Positions run outward from the chassis wall's outer face, in mm.

- Carries and drives one wheel of a robot that turns by skidding.
- Gearbox: hollow output, bore 20 with a 6 mm keyway, from −73 to −9. Nothing may pass −75.
- Bearings: two 25 × 52 × 15, at 0 to 15 and 25 to 40.
- Lip seal: 30 × 47 × 7, at 43 to 50.
- Wheel hub: bore 20 with a 6 mm keyway, from 53 to 84. It must come off from outside.
- Torque: about 50 N m in turns, 80 N m at peak.
- Wheel load: 520 N at 66, and up to 470 N sideways at the ground, 127 below the axis.
- Wet floors; 200 a year.

Side force governs the bending: 470 × 0.127 + 520 × 0.013 = 66 N m at the hub's shoulder. On 20 mm that is 85 MPa before the keyway, and the peak torque adds 51 MPa of shear. C45 carries this, and nickel plating protects it.

The axle is turned with its largest diameter between outer bearing and hub. This 30 mm collar is the seal's land. Its inner face locates the outer bearing and its outer face the hub. Both bearing seats and the land are cut in one chucking, so they run true. A circlip groove at the wall holds the bearings from inside.

Closed keyways, 32 mm long for the gearbox and 28 for the hub, are 3.5 mm deep. At 80 N m the hub's key presses with 8000/(2.5 × 22) = 145 MPa. An M8 thread in the end clamps the hub. The axle stops 0.5 mm short of the hub's face, so the washer bears on the hub.

The model, in build123d:

```python
"""Axle."""

from math import radians, tan
from build123d import *

HUB_FROM, HUB_TO = 53, 84
AXLE_D, AXLE_SEAL_D = 20, 30
AXLE_FROM = -72
AXLE_TO = HUB_TO - 0.5
AXLE_THREAD = (8, 20)
AXLE_KEY_W = 6
AXLE_KEY_DEEP = 3.5
AXLE_GROOVE = (23.9, -1.3, 0)
AXLE_KEYS = {"gearbox": (-40, 32), "hub": (68.5, 28)}  # middle and length
WHEEL_BEARING = (25, 52, 15)  # 6205
BEARING_GAP = 10
BEARINGS_TO = 2 * WHEEL_BEARING[2] + BEARING_GAP
UP = (0, 0, 1)
AHEAD = (1, 0, 0)
PITCH = {3: 0.5, 4: 0.7, 5: 0.8, 6: 1, 8: 1.25}
LEAD_IN = -0.5  # a chamfer, as the third number of a corner
K6 = 0.01  # the interference of a bearing ring
SLIP = 0.03  # a keyed hub on its shaft
CUT = Mode.SUBTRACT


def sunk(seats, depth):
    return [place * Pos(0, 0, -depth) for place in seats]


def behind(seats, depth):
    """The same places on the far face of a sheet or stack."""
    return [place * Rot(180, 0, 0) for place in sunk(seats, depth)]


def outline(points, plane=Plane.XY):
    """A polygon. A third number at a corner rounds it, or chamfers it if negative."""
    with BuildSketch(plane) as sketch:
        Polygon(*[p[:2] for p in points], align=None)
        for x, y, size in (p for p in points if len(p) > 2):
            corner = sketch.vertices().sort_by_distance((x, y, 0))[0]
            fillet(corner, size) if size > 0 else chamfer(corner, -size)
    return sketch.sketch


def slot(length, width, plane):
    with BuildSketch(plane) as sketch:
        SlotOverall(length, width)
    return sketch.sketch


def turned(profile, place=Location(), mode=Mode.ADD):
    """Revolves (radius, z) corners about the z of place."""
    plane = Plane(place)
    revolve(outline(profile, Plane(plane.origin, x_dir=plane.x_dir, z_dir=-plane.y_dir)), Axis(plane.origin, plane.z_dir), mode=mode)


def drill(seats, d, depth, blind=False):
    """Holes from the seats inward; a blind one ends in the drill's point."""
    with Locations(*sunk(seats, depth / 2)):
        Cylinder(d / 2, depth, mode=CUT)
    if blind:
        point = d / 2 / tan(radians(59))
        with Locations(*behind(seats, depth + point / 2)):
            Cone(d / 2, 0, point, mode=CUT)


def tap(seats, d, depth):
    """Blind threads, drilled three pitches deeper."""
    drill(seats, d, depth)
    drill(seats, d - PITCH[d], depth + 3 * PITCH[d], blind=True)


def outer_groove(d, low, high):
    turned([(d / 2, low), (d / 2 + 3, low), (d / 2 + 3, high), (d / 2, high)], mode=CUT)


def keyway(z, length, width, floor):
    """A closed keyway along z, on the +x side of a shaft."""
    extrude(slot(length, width, Plane((floor, 0, z), x_dir=UP, z_dir=AHEAD)), 2 * width, mode=CUT)


r, seat_r, collar = AXLE_D / 2 - SLIP / 2, WHEEL_BEARING[0] / 2 + K6 / 2, AXLE_SEAL_D / 2
with BuildPart() as axle:
    turned([(0, AXLE_FROM), (r, AXLE_FROM, -1), (r, -6), (seat_r, -6, -1), (seat_r, BEARINGS_TO), (collar, BEARINGS_TO, -1),
            (collar, HUB_FROM, LEAD_IN), (r, HUB_FROM), (r, AXLE_TO, LEAD_IN), (0, AXLE_TO)])
    outer_groove(*AXLE_GROOVE)
    tap([Pos(0, 0, AXLE_TO)], *AXLE_THREAD)
    for middle, length in AXLE_KEYS.values():
        keyway(middle, length, AXLE_KEY_W, AXLE_D / 2 - AXLE_KEY_DEEP)

result = axle.part
```
